A brushless motor drives its planetary gearhead through this pinion. Take z forward from the shoulder on the rotor shaft.

- Shaft: a ground nose of 3.01 mm, from z = 0 to 5.3. The shaft is first pushed through a bearing of 5 mm bore; the pinion goes on afterwards, from the front.
- Planets: three, with 17 teeth, module 0.6, 20°, shift 0.16, root radius 4.45 and tip radius 5.76, at 8.7 mm from the axis, from z = 1 to 6. They run in a fixed 46-tooth ring, and their carrier must turn once for 57/11 turns of the pinion.
- The carrier can float back to z = 5.8 and must not touch the pinion.
- 0.148 N m at stall, 5,000 rpm unloaded, both ways, in grease.
- Play at each mesh: 0.07 mm.
- Yearly need: 50,000.

The ratio fixes 11 teeth, since 1 + 46/11 = 57/11. So few teeth would be undercut at 20° without a shift of about 0.35. I use 0.40, which also brings the mesh out to the 8.7 mm centre distance.

Cutting the teeth on the shaft itself isn't possible: their tips measure 8.2 mm across and can't pass a 5 mm bearing. So the pinion is a separate part, pressed on.

That leaves a rim of only 2.79 − 1.5 = 1.29 mm under the teeth, stretched by the press fit. 16MnCr5, hobbed and case-hardened, gives hard flanks over a tough core. The 3 mm bore is ground afterwards, because the fit is only about 0.01 mm.

The length of 5.3 mm stops 0.5 mm short of the carrier at its furthest back. Full-round roots ease the stress, and chamfered tooth ends let the planets slide on.

The part in CadQuery (millimetres):

```python
"""Pinion."""

import math
import cadquery as cq

EDGE = 0.3  # edge break and lead-in
MODULE, PRESSURE_ANGLE = 0.6, 20
SUN_TEETH, PLANET_TEETH, RING_TEETH = 11, 17, 46
SUN_SHIFT, PLANET_SHIFT = 0.4, 0.16  # they bring both meshes to one centre distance
TOOTH_PLAY = 0.035  # off each tooth: 0.07 a mesh, about 1 degree at the output
TIP_ROOM = 0.25 * MODULE
PIN_CIRCLE_R = MODULE * (RING_TEETH - PLANET_TEETH) / 2
SUN_ROOT_R = MODULE * (SUN_TEETH / 2 - 1.25 + SUN_SHIFT)
PLANET_ROOT_R = MODULE * (PLANET_TEETH / 2 - 1.25 + PLANET_SHIFT)
SUN_TIP_R = PIN_CIRCLE_R - PLANET_ROOT_R - TIP_ROOM
TIP_LEAD, TIP_LEAD_ANGLE = 0.6, 30  # every tooth is chamfered at the end that slides into mesh
TIP_LEAD_L = TIP_LEAD * math.tan(math.radians(TIP_LEAD_ANGLE))
PINION_W = 5.3
PINION_BORE = 3


def polar(radius, angle):
    return radius * math.cos(math.radians(angle)), radius * math.sin(math.radians(angle))


def tip_lead(tip_r, z, into):
    """The cutter for the chamfer on the teeth's end at z. into: the way along z into the gear."""
    corners = [(tip_r - TIP_LEAD, z), (tip_r + TIP_LEAD, z), (tip_r + TIP_LEAD, z + 2 * into * TIP_LEAD_L)]
    return cq.Workplane("XZ").polyline(corners).close().revolve(360, (0, 0, 0), (0, 1, 0))


def gear_outline(teeth, shift, root_r, tip_r, play):
    """Involute teeth, one of them on +x. Each root is one full round, tangent to both flanks at the base circle."""
    involute = lambda angle: math.tan(angle) - angle
    alpha = math.radians(PRESSURE_ANGLE)
    base_r = MODULE * teeth / 2 * math.cos(alpha)
    half = lambda r: math.degrees((math.pi / 2 + 2 * shift * math.tan(alpha) - play / MODULE) / teeth + involute(alpha) - involute(math.acos(min(base_r / r, 1))))
    radii = [base_r + (tip_r - base_r) * (k / 5) ** 1.5 for k in range(6)]
    pitch = 360 / teeth
    outline = cq.Workplane("XY").moveTo(*polar(base_r, -half(base_r)))
    for middle in (k * pitch for k in range(teeth)):
        rising, falling = ([polar(r, middle + side * half(r)) for r in radii] for side in (-1, 1))
        outline = (
            outline.spline(rising[1:], includeCurrent=True)
            .threePointArc(polar(tip_r, middle), falling[-1])
            .spline(falling[-2::-1], includeCurrent=True)
            .threePointArc(polar(root_r, middle + pitch / 2), polar(base_r, middle + pitch - half(base_r)))
        )
    return outline.close()


def sun_outline():
    return gear_outline(SUN_TEETH, SUN_SHIFT, SUN_ROOT_R, SUN_TIP_R, TOOTH_PLAY)


tip_r = SUN_TIP_R
width = PINION_W
bore = PINION_BORE

result = (
    sun_outline()
    .extrude(width)
    .cut(cq.Workplane("XY").circle(bore / 2).extrude(width))
    .edges("%CIRCLE")
    .filter(lambda e: abs(2 * e.radius() - bore) < 1e-3)
    .chamfer(EDGE)
    .cut(tip_lead(tip_r, 0, 1))
    .cut(tip_lead(tip_r, width, -1))
)
```
